- Carries a robot arm's base on the deck of a cart.
- Datum: the arm's upright axis, on the plate's top face.
- Base above: a foot of 190 mm diameter, cut flat at Y +80. Four M8 screws from above, covered once the arm stands on the base, on a 170 mm circle at 45° to X, reach 15 mm below the datum. Two 8 mm pins at X ±80 must stay fast in this plate.
- After the base is on, twelve screws inside it are driven from below. Their heads reach out to a 118 mm circle.
- Deck below: 21 mm thick in all, with M12 clearance holes at X ±75, Y ±35. M12x40 screws come from below. The same two pins enter the deck.
- Load: a tipping moment of up to 670 N m, any way round.
- Quantity: 50 a year. Indoors, dusty.

Once the arm stands on its base, nobody can reach the base's screws from above. So base and plate are joined first, and the plate is then bolted to the deck from below.

The plate is S235, 190 x 190 mm and 20 mm thick. An M12x40 screw passes 21 mm of deck and leaves 19 mm of thread in it, without touching the base. The opening is 124 mm, which clears the inner screws' heads by 3 mm all round.

Tipping about the plate's edge at 95 mm, the farther M12 screws take about 670 × 0.13/(2 × (0.06² + 0.13²)) = 2.1 kN each, a light load for M12.

The outline and the opening are plasma-cut, since they touch nothing precise. The holes are then drilled and tapped through, and the pin holes reamed for a press fit, because the pins place the arm.

The model, in build123d:

```python
"""Adapter plate."""

import math
from build123d import *

PIN_PRESS = -0.02
BASE_PCD = 170
BASE_SEAT = 10
BASE_PIN = 8
BASE_PIN_PCD = 160
ARM_Y, ADAPTER, ADAPTER_T, ADAPTER_SCREWS = 105, 190, 20, 35
ADAPTER_WINDOW = 124


def circle(pcd, z, angles, up=1):
    """Places on a circle, each with its Z pointing out of the work."""
    return [Pos(pcd / 2 * math.cos(math.radians(a)), pcd / 2 * math.sin(math.radians(a)), z) * Rot(0 if up > 0 else 180, 0, 0) for a in angles]


def within(outer, places):
    return [outer * p for p in places]


def rounded(w, h, r, plane=Plane.XY, at=(0, 0)):
    with BuildSketch(plane) as sketch:
        with Locations(at):
            RectangleRounded(w, h, r)
    return sketch.sketch


def drill(places, d, depth):
    with Locations(*places):
        Cylinder(d / 2, depth, align=(Align.CENTER, Align.CENTER, Align.MAX), mode=Mode.SUBTRACT)


BASE_BOLTS = circle(BASE_PCD, BASE_SEAT, (45, 135, 225, 315))
BASE_PINS = circle(BASE_PIN_PCD, 0, (0, 180))


def from_above(z, places):
    return [Pos(x, y, z) for x, y in places]


def corners(x, y, at=(0, 0)):
    return [(at[0] + sx * x, at[1] + sy * y) for sx in (-1, 1) for sy in (-1, 1)]


ADAPTER_FIXINGS = corners(ADAPTER_SCREWS + 40, ADAPTER_SCREWS, (0, ARM_Y))

with BuildPart() as part:
    extrude(rounded(ADAPTER, ADAPTER, 6), -ADAPTER_T)
    drill([Pos()], ADAPTER_WINDOW, ADAPTER_T)
    drill(BASE_PINS, BASE_PIN + PIN_PRESS, ADAPTER_T)
    drill(within(Pos(0, 0, -BASE_SEAT), BASE_BOLTS), 8, ADAPTER_T)
    drill(from_above(0, [(x, y - ARM_Y) for x, y in ADAPTER_FIXINGS]), 12, ADAPTER_T)

result = part.part
```
